Inside a penetrometer's head, this part turns the push of a thin rod into oil pressure. It slides in a reamed Ø13.8 H7 bore and seals it with a 10 x 2 O-ring. Heights are from the stop face that closes the bore below: the Ø4.76 rod ends flat at 11.8 mm, this part must hang 3 mm clear of the stop at rest, and a cross passage begins at 50.8 mm. The rod can rise 5 mm, and the passage must still be open then. The greatest force is 1,112 N, at 74 bar. Make 500 a year.

This is a plain plunger that must slide freely, stay straight and leave little oil above it. I turn it from C360 brass, which runs well in a metal bore.

It is Ø13.72, 0.08 mm under the bore, and 42 mm long. That is three diameters of guidance, and it puts the top at 45 mm at rest and 50 mm after the full rise, just under the passage.

The rod stands in a blind, flat-bottomed seat, Ø5 and 8.8 mm deep, with a wide countersink to find the rod's end. If the rod has a 0.5 mm chamfer, its end face of 11.1 mm² presses with 100 MPa, which half-hard brass takes.

The O-ring groove is Ø10.5 and 2.7 mm wide, behind a 2.2 mm land at the oil end. It squeezes the ring 17.5% before stretch. Groove and sliding diameter are cut in one chucking, so that they run true to each other.

CAD program (CadQuery, mm):

```python
"""Piston, oil end up.

Its lower end lies on z = 0, which is 3 mm above the stop face at rest. Heights named _Z are from the cone's point.
"""

import cadquery as cq

TRAVEL = 5  # the thin rod's full rise; full scale takes 1.6, and 4.1 with rods for 9.1 m
DROP = 1  # the thin rod can sink so far below rest: room for the oil to swell by 70 K
FLOAT = 3  # the piston stands so far above the stop face at rest: room to take up the rods' slack
BORE = 13.8  # 1.5 cm2, like the cone
GROOVE_W = 2.7
PISTON_GROOVE_D = 10.5  # the standard hydraulic gland for a 2 mm cord, 1.65 deep
PLUNGER_D = BORE - 0.08
PISTON_LAND = 2.2
EDGE = 0.5  # usual chamfer
PISTON_L, PISTON_SEAT_D = 42, 5
INSERT_L = 32
ROD_L = 610
ROD_STUD_L = 17
INNER_L = 631.8
CONE_FLOOR = 16
HOLDER_L = 28
STEM_HEAD_L = 4
HOLDER_Z = CONE_FLOOR + TRAVEL
ROD_Z = HOLDER_Z + HOLDER_L
STEM_L = ROD_Z + ROD_STUD_L + DROP - CONE_FLOOR
INNER_Z = CONE_FLOOR + STEM_L + STEM_HEAD_L
INSERT_Z = ROD_Z + ROD_L
PISTON_Z = INSERT_Z + INSERT_L + FLOAT
PISTON_SEAT = INNER_Z + INNER_L - PISTON_Z
PISTON_GROOVE = PISTON_L - PISTON_LAND - GROOVE_W / 2


def ring_groove(outer, inner, z, width):
    return (
        cq.Workplane("XY", origin=(0, 0, z))
        .circle(outer / 2)
        .circle(inner / 2)
        .extrude(width / 2, both=True)
    )


piston = (
    cq.Workplane("XY")
    .circle(PLUNGER_D / 2)
    .extrude(PISTON_L)
    .edges("%CIRCLE")
    .chamfer(EDGE)
    .cut(ring_groove(PLUNGER_D, PISTON_GROOVE_D, PISTON_GROOVE, GROOVE_W))
    # flat-bottomed seat for the inner rod
    .faces("<Z")
    .workplane(origin=(0, 0, 0))
    .cskHole(PISTON_SEAT_D, PISTON_SEAT_D + 4 * EDGE, 90, depth=PISTON_SEAT)
)

result = piston
```
